Under the overhanging head of a driverless truck, a warning lamp and an obstacle sensor are held between two of these pieces, and each must be tilted to its angle on site and then stay there. Taking the head floor's underside and the column's axis as datum, the lamp's pivot is 170 mm forward and 104 mm down, the sensor's 79 mm forward and 98 mm down; both units are 92 mm wide over their bosses, with an M6 thread in each end. The floor can take the piece from 50 to 150 mm forward, and the column's front face is at 30 mm; lamp and sensor weigh 0.6 and 0.45 kg and are shaken on rough floors, and 600 are needed a year.

Each unit turns on its own screw axis, so the simplest tilt adjustment is friction: an M6 screw through each plate pulls it against the boss. That asks for a flat plate which can give slightly sideways. I use 4 mm S235, laser-cut, with plain 6.6 mm holes at the two pivots.

The upper edge is 65 mm long, from 73 to 138 mm forward, and is welded to the floor. From there the plate spreads into two arms, one forward to the lamp and one back to the sensor, so one piece sets both pivots. The rear arm ends 54 mm forward of the axis, 24 mm clear of the column.

An upright slot, 30 × 52 mm, is cut in the neck and leaves about 17 mm of plate on each side, ample for half of 1.05 kg. The arms' corners are rounded by 10 to 18 mm, and tumbling takes off the sharp edges, because hands reach in here to set the tilt.

CAD program (build123d, mm):

```python
"""Sensor cheek. The spot and the obstacle sensor are clamped between two of these, at the tilt that they are set to.

Drawn at its place in the truck: forward is -y, the column's axis is at y = -302 and the head floor's underside at z = 1808; x = 0 is the middle of the plate.
"""

from build123d import *

UP = (0, 0, 1)
NEAR = (1, 0, 0)
CUT = Mode.SUBTRACT
CLEAR = {3: 3.4, 4: 4.5, 5: 5.5, 6: 6.6, 8: 9, 10: 11, 12: 13.5, 16: 17.5}
COLUMN_TOP = 1808
HANGER_T = 4
SPOT_PIVOT, SENSOR_PIVOT = (-472, 1704), (-381, 1710)


def at(x=0, y=0, z=0, way=UP, turn=0):
    """A place whose z points along way."""
    return Plane((x, y, z), x_dir=(0, 1, 0) if abs(way[0]) > 0.5 else (1, 0, 0), z_dir=way).location * Rot(0, 0, turn)


def rods(points, way, d, length, mode=Mode.ADD):
    with Locations(*(at(*p, way) for p in points)):
        Cylinder(d / 2, length, align=(Align.CENTER, Align.CENTER, Align.MIN), mode=mode)


def holes(points, way, d, depth):
    rods(points, way, d, depth, CUT)


def outline(points, plane=Plane.XY):
    """A polygon; a third number is the radius of that corner."""
    flat = [p[:2] for p in points]
    clockwise = sum(a[0] * b[1] - a[1] * b[0] for a, b in zip(flat, flat[1:] + flat[:1])) < 0
    with BuildSketch(plane) as sketch:
        Polygon(*(flat[::-1] if clockwise else flat), align=None)
        for x, y, radius in (p for p in points if len(p) > 2):
            fillet(sketch.vertices().sort_by_distance((x, y, 0))[0], radius)
    return sketch.sketch


(spot_y, spot_z), (sensor_y, sensor_z) = SPOT_PIVOT, SENSOR_PIVOT
edge = [(-440, COLUMN_TOP), (-440, 1745, 10), (spot_y - 26, spot_z + 4, 14), (spot_y - 4, spot_z - 22, 14), (-420, 1712, 10),
        (sensor_y - 4, sensor_z - 30, 18), (sensor_y + 30, sensor_z, 18), (-375, 1750, 10), (-375, COLUMN_TOP)]
with BuildPart() as part:
    extrude(outline(edge, Plane.YZ), HANGER_T / 2, both=True)
    holes([(-HANGER_T / 2, y, z) for y, z in (SPOT_PIVOT, SENSOR_PIVOT)], NEAR, CLEAR[6], HANGER_T)
    with BuildSketch(Plane.YZ):
        with Locations((-408, 1768)):
            SlotOverall(52, 30, rotation=90)
    extrude(amount=HANGER_T, both=True, mode=CUT)

result = part.part
```
